A robot's back-up battery is changed through a small hatch in a steel panel. This part keeps dust and splashes out of the joint.
- The hatch is a flat steel plate, 48 × 62 mm with 8 mm corners and 1.5 mm thick.
- The panel's opening is 30 × 40 mm with 2 mm corners, centred under it. The battery, 28 × 36 mm, passes through.
- Two M4 screws hold the hatch, on its long centre line, 26 mm from the middle.
- Both faces are painted.
- It is opened about once a year and must be reusable.
- 1,500 a year.

With only two screws and a 1.5 mm plate, the clamping force is small, so the seal must be soft and thin. I use 1 mm NBR sheet, cut on a steel-rule die.

It covers the whole overlap: 9 mm wide along the sides and 11 mm at the ends, where the screws are. The window matches the panel's opening, so the battery doesn't catch on rubber. The 4.2 mm holes leave 3.9 mm of rubber toward the window and 2.9 mm toward the outside. The screws also keep the gasket in place while the hatch is refitted. No glue is needed, so it survives each battery change.

The model, in build123d:

```python
"""Hatch gasket."""

import math
from build123d import *

GASKET = 1


def top(z, x=0, y=0):
    return Plane((x, y, z), (1, 0, 0), (0, 0, 1))


def polar(r, angle, about=(0, 0)):
    return about[0] + r * math.cos(math.radians(angle)), about[1] + r * math.sin(math.radians(angle))


def grid(us, vs):
    return [(u, v) for u in us for v in vs]


def oblong(u0, u1, v0, v1, r):
    """A rectangle with round corners, as the circles that an outline is drawn round."""
    return [(u, v, r) for u, v in grid((u0 + r, u1 - r), (v0 + r, v1 - r))]


HATCH_CUT = (30, 40)
HATCH = (48, 62)
HATCH_SCREWS = grid((0,), (-26, 26))


def outline(circles):
    """The face inside a band drawn taut round circles (u, v, radius)."""
    if len(circles) == 1:
        return Face(Wire.make_circle(circles[0][2], top(0, *circles[0][:2])))
    here, angle, band = max(circles, key=lambda c: c[0] + c[2] + 1e-6 * c[1]), 1e-6, []
    spans = []
    while not spans or angle < spans[0][2] + 2 * math.pi - 1e-6:
        turns = [((math.atan2(c[1] - here[1], c[0] - here[0]) - math.acos((here[2] - c[2]) / d) - angle + 1e-9) % (2 * math.pi), c)
                 for c in circles if (d := math.dist(c[:2], here[:2])) > abs(here[2] - c[2]) + 1e-9]
        turn_by, there = min(turns)
        angle += turn_by - 1e-9
        spans.append((here, there, angle))
        here = there
    for (a, b, start), (_, _, end) in zip(spans, spans[1:]):
        p, q, m, r = ((*polar(c[2], math.degrees(t), c), 0) for c, t in ((a, start), (b, start), (b, (start + end) / 2), (b, end)))
        band += [Edge.make_line(p, q), Edge.make_three_point_arc(q, m, r)]
    return Face(Wire(band))


def pierce(face, d, points, depth=10, about=(0, 0)):
    with Locations(face), Locations(about), Locations(*points):
        Cylinder(d / 2, 2 * depth, mode=Mode.SUBTRACT)


def gasket(outer, windows, holes, t=GASKET):
    with BuildPart() as sheet:
        with BuildSketch():
            add(outline(outer))
            add([outline(w) for w in windows], mode=Mode.SUBTRACT)
        extrude(amount=t)
        for d, points in holes:
            pierce(Plane.XY, d, points)
    return sheet.part


(w, h), (cut_w, cut_h) = HATCH, HATCH_CUT

result = gasket(oblong(-w / 2, w / 2, -h / 2, h / 2, 8), [oblong(-cut_w / 2, cut_w / 2, -cut_h / 2, cut_h / 2, 2)], [(4.2, HATCH_SCREWS)])
```
